At the elbow of a food-handling robot arm, one hollow body holds the elbow drive and hangs on to the forearm. Take the crossing of the level elbow axis and the forearm's axis as datum, forearm pointing down.

- Elbow drive, from the side: 142 mm flange seated 77 mm out, twelve M5 on 132 mm. Its plugs reach 14 mm past the datum. The lower arm's face, 156 mm across, is 111 mm out.
- Forearm's sensor hub, from below: 52 mm across, ending 83 mm down, on a 91 mm disc 8 mm lower; eight M5 and two M3 grease ports on 42 mm, one 5 mm pin. A 110 mm bearing with screw heads reaches up to 107.5 mm down. The forearm's 130 mm end is 110 mm down.
- A cable bundle 21 mm across leaves the drive's centre and turns down through the hub.
- Cover: sheet dome, 200 mm across, six M4 on 190 mm.

Both moving gaps are 2 mm and sealed. At the elbow drive a lip seal sits on this part, on a 149 mm step; the forearm's seal runs on a 1 mm steel wear ring, 122 to 130 mm across, glued into this part's end. Moment: about 130 N m, 433 at the drive's peak. Hosed daily; 300 a year.

The cables decide the shape. They leave the drive past the datum and must turn through a right angle, so the ball of 100 mm radius is centred 17 mm away from the lower arm and 17 mm up instead of on the axes. It is cut at 45°, 21 mm from the datum. Through the 172 mm opening a key reaches the forearm's hub screws before the drive goes in, and fingers reach the drive's plugs afterwards.

The part is a cored sand casting in A356 with 5 mm walls, polished and nickel plated against washing. Three joint faces are milled.

The drive's bore is 142 mm and 32 mm deep, with an 18 mm ledge behind it for the M5 threads. The neck's pocket steps from 112 to 95 to 52 mm. The first step clears the bearing's screw heads, which stand 0.5 mm past the neck's end. The last is the H7 pilot that centres the forearm, and the pin only clocks it. The hub screws clamp a 7 mm web.

The part in CadQuery (millimetres):

```python
"""Elbow housing."""

import cadquery as cq
import math

LEAD_IN = 0.5
PITCH = {4: 0.7, 5: 0.8}
CLEARANCE = {5: 5.5}
WALL = 5
PAST = 3
JOINT_GAP, SEAL_WIDTH, SEAL_STEP, WEAR_RING, WEAR_WIDTH, WEAR_PLAY = 2, 3.5, 2, 1, 4, 0.2
MARK_D, MARK_DEPTH, MARK_LENGTH = 3, 0.5, 8  # a flute on each side of a seal: in line, the axis is at zero
COVER_SCREW, COVER_THREAD = 4, 8.2
PILOT = 3
BRIM = 5
GEAR_SCREWS = 12
GREASE_WAY = 3.4
DOWEL_AT = 90
DOWEL_HOLE = 5.05

# Axis 3: the drive that the elbow holds, gear size 32
SEAT_3 = -77
RADIUS_3, DEPTH_3 = 78, 32  # depth of the seat under the housing's end face
OD_3, PCD_3, SCREW_3 = 142, 132, 5
RING_Z_3 = 4 + BRIM + 23
THREAD_3 = 40 - RING_Z_3 + 2 * PITCH[SCREW_3]
THROAT = PCD_3 - 3 * SCREW_3
LEDGE = 3 * SCREW_3 + 3

# Axis 4: the drive that carries the elbow, gear size 25
SEAT_4 = -138
RADIUS_4, DEPTH_4, MARK_4 = 65, 28, 15  # mark: degrees round the seal to the zero marks
MOUTH_4 = DEPTH_4 + JOINT_GAP
OD_4, SCREW_4, SPLINE_D = 110, 4, 86
HUB_PCD, HUB_SCREW, HUB_COUNT, HUB_PITCH, WEB = 42, 5, 8, 45, 7
RING_Z_4 = 3 + BRIM + 18.5
DISC_Z = RING_Z_4 + 1 + 9 + 10.5
OUT_Z = DISC_Z + SCREW_4 + 1 + PILOT
HUB = HUB_PCD + 2 * HUB_SCREW
WAY = HUB_PCD - 2 * HUB_SCREW

# The ball, cut off on a slant for a dome
BALL, BALL_AT, RIM_HEIGHT = 100, (17, 0, 17), -3
RIM_RADIUS = round(math.sqrt(BALL ** 2 - RIM_HEIGHT ** 2), 1)
RIM_WIDTH, RIM_INSET, RIM_DEPTH = 14, 5, 12
SIX = (30, 90, 150, 210, 270, 330)
SEAL_MEAN, GROOVE_WIDTH, GROOVE_DEPTH = 180.5, 3.2, 1.9

# z runs toward the output of each drive, and out of the rim
HOUSING = cq.Plane((SEAT_3, 0, 0), xDir=(0, 0, 1), normal=(-1, 0, 0))
LINK = cq.Plane((0, 0, SEAT_4), xDir=(1, 0, 0), normal=(0, 0, 1))
RIM = cq.Workplane(cq.Plane(BALL_AT, xDir=(1, 0, -1), normal=(1, 0, 1))).workplane(offset=RIM_HEIGHT).plane


def polar(radius, angle):
    return radius * math.cos(math.radians(angle)), radius * math.sin(math.radians(angle))


def circle_of(pcd, count, start=None):
    """A bolt circle; without a start, it straddles the x axis."""
    return [polar(pcd / 2, (180 / count if start is None else start) + 360 * k / count) for k in range(count)]


def hub_spots():
    """Two rows, with the dowel and the lead's groove between them."""
    row = HUB_COUNT // 2
    return [polar(HUB_PCD / 2, side + HUB_PITCH * (k - (row - 1) / 2)) for side in (0, 180) for k in range(row)]


def level(plane, z):
    return cq.Workplane(plane).workplane(offset=z)


def ring(plane, bore, outside, z0, z1):
    return level(plane, z0).circle(outside / 2).circle(bore / 2).extrude(z1 - z0)


def pins(plane, z, spots, d, length):
    return level(plane, z).pushPoints(spots).circle(d / 2).extrude(length)


def blend(first, second, radius):
    """Two bodies joined, with a fillet where they meet."""
    shells = [body.val().Shells()[0] for body in (first, second)]

    def on_both(edge):
        if edge.Length() <= 0.01:
            return False
        middle = cq.Vertex.makeVertex(*edge.positionAt(0.5).toTuple())
        return all(shell.distance(middle) < 0.01 for shell in shells)

    return first.union(second).edges().filter(on_both).fillet(radius)


def tap(body, plane, spots, d, depth):
    """Blind threads, drilled two pitches deeper."""
    return (
        body
        .cut(pins(plane, 0, spots, d, -depth))
        .cut(pins(plane, 0, spots, d - PITCH[d], -(depth + 2 * PITCH[d])))
    )


def elbow_skin(stock=0, wall=0):
    barrel = level(HOUSING, SEAT_3 - 30).circle(RADIUS_3 - wall).extrude(DEPTH_3 + stock - SEAT_3 + 30)
    neck = level(LINK, MOUTH_4 - stock).circle(RADIUS_4 - wall).extrude(-SEAT_4 - MOUTH_4 + stock)
    ball = cq.Workplane(cq.Plane(BALL_AT, xDir=(0, 0, 1), normal=(-1, 0, 0))).sphere(BALL - wall)
    skin = blend(blend(barrel, ball, 25 + wall), neck, 18 + wall)
    return skin.cut(level(RIM, stock).rect(400, 400).extrude(200))


def output_boss():
    """The metal round the pocket for the drive's output."""
    foot = RING_Z_4 + SCREW_4 + 2 + WALL + 2
    return (
        level(LINK, MOUTH_4 - 9)
        .circle(RADIUS_4 + 9)
        .extrude(foot - MOUTH_4 + 9)
        .faces(">Z")
        .workplane()
        .circle((SPLINE_D + 9) / 2 + WALL + 1)
        .extrude(OUT_Z + WEB - foot)
        .faces(">Z")
        .edges()
        .fillet(3)
    )


def seat_ledge():
    """The ring of metal on which a drive is screwed down."""
    return (
        ring(HOUSING, THROAT, 2 * (RADIUS_3 + 30), -LEDGE, DEPTH_3 + 9)
        .faces(">X")
        .edges(cq.selectors.RadiusNthSelector(0))
        .fillet(3)
    )


def rim_ledge():
    return (
        ring(RIM, 2 * (RIM_RADIUS - RIM_WIDTH), 2 * (RIM_RADIUS + 20), -RIM_DEPTH, 9)
        .faces("<(1,0,1)")
        .edges(cq.selectors.RadiusNthSelector(0))
        .fillet(3)
    )


def housing_room():
    room = elbow_skin(PAST, WALL).cut(output_boss()).cut(seat_ledge()).cut(rim_ledge())
    return cq.Workplane(obj=max(room.solids().vals(), key=lambda s: s.Volume()))


# Screwed on one drive's sensor, it holds another drive under a dome.
body = elbow_skin().cut(housing_room())

# The stepped pocket that covers the carrying drive's bearing, sensor and hub
pocket = (
    cq.Workplane("XZ", origin=(0, 0, SEAT_4))
    .polyline([
        (0, MOUTH_4 - 1),
        (OD_4 / 2 + 1, MOUTH_4 - 1),
        (OD_4 / 2 + 1, RING_Z_4 + SCREW_4 + 2),
        ((SPLINE_D + 9) / 2, RING_Z_4 + SCREW_4 + 2),
        ((SPLINE_D + 9) / 2, OUT_Z - PILOT),
        (HUB / 2 + LEAD_IN, OUT_Z - PILOT),
        (HUB / 2, OUT_Z - PILOT + LEAD_IN),
        (HUB / 2, OUT_Z),
        (WAY / 2, OUT_Z),
        (WAY / 2, OUT_Z + WEB),
        (0, OUT_Z + WEB),
    ])
    .close()
    .revolve(360, (0, 0, 0), (0, 1, 0))
)
# Grease goes in at one port and comes out at the other; key and nozzle reach them through the link's web.
grease_spots = circle_of(HUB_PCD, 2, 0)
link_mark = polar(RADIUS_4 + MARK_D / 2 - MARK_DEPTH, MARK_4)
wear_seat = 2 * (RADIUS_4 - WEAR_WIDTH) - WEAR_PLAY  # diameter of the step that centres a wear ring
body = (
    body
    .cut(pocket)
    .cut(pins(LINK, OUT_Z, hub_spots(), CLEARANCE[HUB_SCREW], WEB))
    .cut(pins(LINK, OUT_Z, [polar(HUB_PCD / 2, DOWEL_AT)], DOWEL_HOLE, WEB))
    .cut(pins(LINK, OUT_Z, grease_spots, GREASE_WAY, WEB))
    .cut(pins(LINK, MOUTH_4, [link_mark], MARK_D, WEAR_RING + MARK_LENGTH))
    .cut(ring(LINK, wear_seat, 2 * RADIUS_4 + 6, MOUTH_4 - 1, MOUTH_4 + WEAR_RING))
)

# The seat of the drive that it holds
drive_seat = (
    cq.Workplane("XZ", origin=(SEAT_3, 0, 0))
    .polyline([
        (0, 0),
        (0, OD_3 / 2),
        (-(DEPTH_3 - LEAD_IN), OD_3 / 2),
        (-DEPTH_3, OD_3 / 2 + LEAD_IN),
        (-DEPTH_3, 0),
    ])
    .close()
    .revolve(360, (0, 0, 0), (1, 0, 0))
)
body = tap(body.cut(drive_seat), HOUSING, circle_of(PCD_3, GEAR_SCREWS), SCREW_3, THREAD_3)

# The step for its seal, with the zero mark
housing_mark = (RADIUS_3 + MARK_D / 2 - MARK_DEPTH, 0)
body = (
    body
    .cut(pins(HOUSING, DEPTH_3, [housing_mark], MARK_D, -(SEAL_STEP + MARK_LENGTH)))
    .cut(ring(HOUSING, 2 * (RADIUS_3 - SEAL_WIDTH), 2 * RADIUS_3 + 6, DEPTH_3 - SEAL_STEP, DEPTH_3 + 1))
)

# The dome's screws and O-ring
rim_spots = [polar(round(RIM_RADIUS - RIM_INSET), a) for a in SIX]
body = tap(body, RIM, rim_spots, COVER_SCREW, COVER_THREAD)
result = body.cut(ring(RIM, SEAL_MEAN - GROOVE_WIDTH, SEAL_MEAN + GROOVE_WIDTH, -GROOVE_DEPTH, 0))
```
